Closing the rear of a reducer's output carrier, this piece lies on three posts whose end face is the datum; each post offers two M8 threads at 41 mm radius, 14 degrees either side of its centre line, and an 8 mm dowel hole at 30 mm radius. Behind the datum it carries a main bearing inner ring of 104 mm bore from 0.2 to 11.7 mm, followed by a shim of about 0.5 mm, and, midway between posts at 33.75 mm radius, three 26 mm bearing cups from 3.0 to 13.2 mm, each with a 0.6 mm shim and a DIN 472 ring behind it and a 30 mm washer turning in front, down to 1.2 mm. Gears sweep past 18.5 mm behind the datum, the housing bore is 128 mm, each cup takes an estimated 14 kN at an emergency stop, and workshops must be able to remove the piece and its bearing ring; we need 12,000 a year.

Everything has to fit in front of the gears, so the flange is 17 mm thick and clears them by 1.5 mm. Counterbores 8.5 mm deep sink the 8 mm screw heads, which would otherwise reach into the gears' path.

It is forged from 42CrMo4, machined, tempered to 30 HRC and ground while screwed and dowelled to its carrier. That puts the crank bores in line within a position zone of 0.008 mm. It holds only the way round that the pair was ground, yet the flange's holes repeat every 120 degrees and would let a workshop refit it in any of three positions. A dot of 2 mm diameter, 0.5 mm deep, therefore marks the rear face at 53 mm radius, over one post. The carrier's designer is asked for the same dot in the end of that post, at 38 mm radius, between the dowel hole and the spot where the jacking screw presses. A 2 mm high pair number is engraved beside both dots. All are cut before grinding, which takes off their burrs and leaves the numbers 0.2 mm deep. The seat is 104.02 mm for a light press, and a 118 mm collar 12.2 mm behind the datum backs the shim and bearing ring.

For overhaul, three M5 threads at 46 mm radius lie over solid post, so jacking screws lift the flange off. Three 4 mm holes through the collar at 55 mm radius let pins push the bearing ring off its seat. Recesses 1.5 mm deep clear the washers.

CAD program (build123d, mm):

```python
"""Hold flange. The datum face on the posts is z = 0 and looks up; all that lies behind it has negative z."""

from math import cos, radians, sin
from build123d import *

DISC_T = 10
DISC_PLAY = 0.1
MODULE, PINION_TEETH, GEAR_TEETH = 1.25, 13, 41
CRANKS = 3
CRANK_R = MODULE * (PINION_TEETH + GEAR_TEETH) / 2
CHAMFER, EDGE_BREAK, ROOT_R = 0.5, 0.3, 0.4
MAIN_PRESS = 0.02
MAIN_D = 104
MAIN_W = 12
MAIN_SHIM_T = 0.5
TAPER_OD = 26
TAPER_W = 12
WASHER_T = 1.4
WASHER_ROOM_D, WASHER_ROOM_DEPTH = 31, 1.5
CRANK_SHIM_T = 0.6
RING_T, RING_GROOVE_D, RING_GROOVE_W = 1.2, 27.2, 1.3  # DIN 472, 26 x 1.2
CENTRE_D = 30
POST_ANGLE = 180 / CRANKS
POST_H = 21
SCREW_R, SCREW_SPREAD = 41, 14
DOWEL_D = 8
DOWEL_R = 30
HOLD_T, HOLD_D = 17, 118
SCREW_HOLE_D, COUNTERBORE_D, COUNTERBORE_DEPTH = 9, 14, 8.5
LIFT_THREAD, LIFT_R = 5, 46  # M5 jacking holes over the posts
KNOCK_OUT_D, KNOCK_OUT_R = 4, 55  # press pins push the inner ring off through these, to change the shim
MARK_D, MARK_DEPTH, MARK_R = 2, 0.5, 53  # over the post with the same dot; the pair number is engraved beside it
LAND_W = 2 * DISC_T + 4 * DISC_PLAY
MAIN_SEAT_D = MAIN_D + MAIN_PRESS
HOLD_SHOULDER = LAND_W / 2 + MAIN_W + MAIN_SHIM_T - POST_H / 2
CHEEK = POST_H / 2 - 0.2  # the thrust washers start here, 0.2 mm in front of the datum
JOURNAL_END = CHEEK + WASHER_T + TAPER_W
ON_BASE = (Align.CENTER, Align.CENTER, Align.MIN)


def polar(radius, angle):
    return radius * cos(radians(angle)), radius * sin(radians(angle))


CRANK_ANGLES = [360 * k / CRANKS for k in range(CRANKS)]
CRANK_SPOTS = [polar(CRANK_R, a) for a in CRANK_ANGLES]
DOWEL_SPOTS = [polar(DOWEL_R, a + POST_ANGLE) for a in CRANK_ANGLES]
SCREW_SPOTS = [polar(SCREW_R, a + POST_ANGLE + k * SCREW_SPREAD) for a in CRANK_ANGLES for k in (-1, 1)]
LIFT_SPOTS = [polar(LIFT_R, a + POST_ANGLE) for a in CRANK_ANGLES]
KNOCK_OUT_SPOTS = [polar(KNOCK_OUT_R, a) for a in CRANK_ANGLES]
REAR_GROOVE = JOURNAL_END + CRANK_SHIM_T + RING_T - POST_H / 2


def half_section(*corners):
    """A section to revolve about Z. A corner is (diameter, z), with a chamfer (+) or a radius (-) as a third size."""
    with BuildSketch() as section:
        with BuildLine():
            Polyline([(c[0] / 2, c[1]) for c in corners], close=True)
        make_face()
        for d, z, size in (c for c in corners if len(c) == 3):
            corner = section.vertices().sort_by_distance((d / 2, z, 0))[0]
            if size > 0:
                chamfer(corner, size)
            else:
                fillet(corner, -size)
    return Plane.XZ * section.sketch


def through_bore(d, length, mouth):
    """The room of a bore below z = 0, chamfered at both ends."""
    with BuildPart() as bore:
        revolve(half_section((0, 0), (d + 2 * mouth, 0), (d, -mouth), (d, mouth - length),
                             (d + 2 * mouth, -length), (0, -length)), Axis.Z)
    return bore.part


def bearing_bore(length):
    """The room of a crank bearing below z = 0, under the room of its thrust washer."""
    with BuildPart() as bore:
        revolve(half_section((0, 0), (WASHER_ROOM_D + 2 * EDGE_BREAK, 0), (WASHER_ROOM_D, -EDGE_BREAK),
                             (WASHER_ROOM_D, -WASHER_ROOM_DEPTH), (TAPER_OD, -WASHER_ROOM_DEPTH, CHAMFER),
                             (TAPER_OD, CHAMFER - length), (TAPER_OD + 2 * CHAMFER, -length), (0, -length)), Axis.Z)
    return bore.part


crank_bore = bearing_bore(HOLD_T)
dowel_hole = through_bore(DOWEL_D, HOLD_T, EDGE_BREAK)
lift_hole = through_bore(LIFT_THREAD, HOLD_T, EDGE_BREAK)
with BuildPart() as flange:
    revolve(half_section(
        (CENTRE_D, 0, CHAMFER), (MAIN_SEAT_D, 0, CHAMFER), (MAIN_SEAT_D, -HOLD_SHOULDER, -ROOT_R),
        (HOLD_D, -HOLD_SHOULDER, CHAMFER), (HOLD_D, -HOLD_T, CHAMFER), (CENTRE_D, -HOLD_T, CHAMFER)), Axis.Z)
    with Locations(CRANK_SPOTS):
        add(crank_bore, mode=Mode.SUBTRACT)
        with Locations((0, 0, -REAR_GROOVE)):
            Cylinder(RING_GROOVE_D / 2, RING_GROOVE_W, align=ON_BASE, mode=Mode.SUBTRACT)
    with Locations(DOWEL_SPOTS):
        add(dowel_hole, mode=Mode.SUBTRACT)
    with Locations(LIFT_SPOTS):
        add(lift_hole, mode=Mode.SUBTRACT)
    with Locations(KNOCK_OUT_SPOTS):
        Hole(KNOCK_OUT_D / 2)
    with Locations((*polar(MARK_R, POST_ANGLE), -HOLD_T)):
        Cylinder(MARK_D / 2, MARK_DEPTH, align=ON_BASE, mode=Mode.SUBTRACT)
    with Locations([Location((x, y, -HOLD_T), (180, 0, 0)) for x, y in SCREW_SPOTS]):
        CounterBoreHole(SCREW_HOLE_D / 2, COUNTERBORE_D / 2, COUNTERBORE_DEPTH)

result = flange.part
```
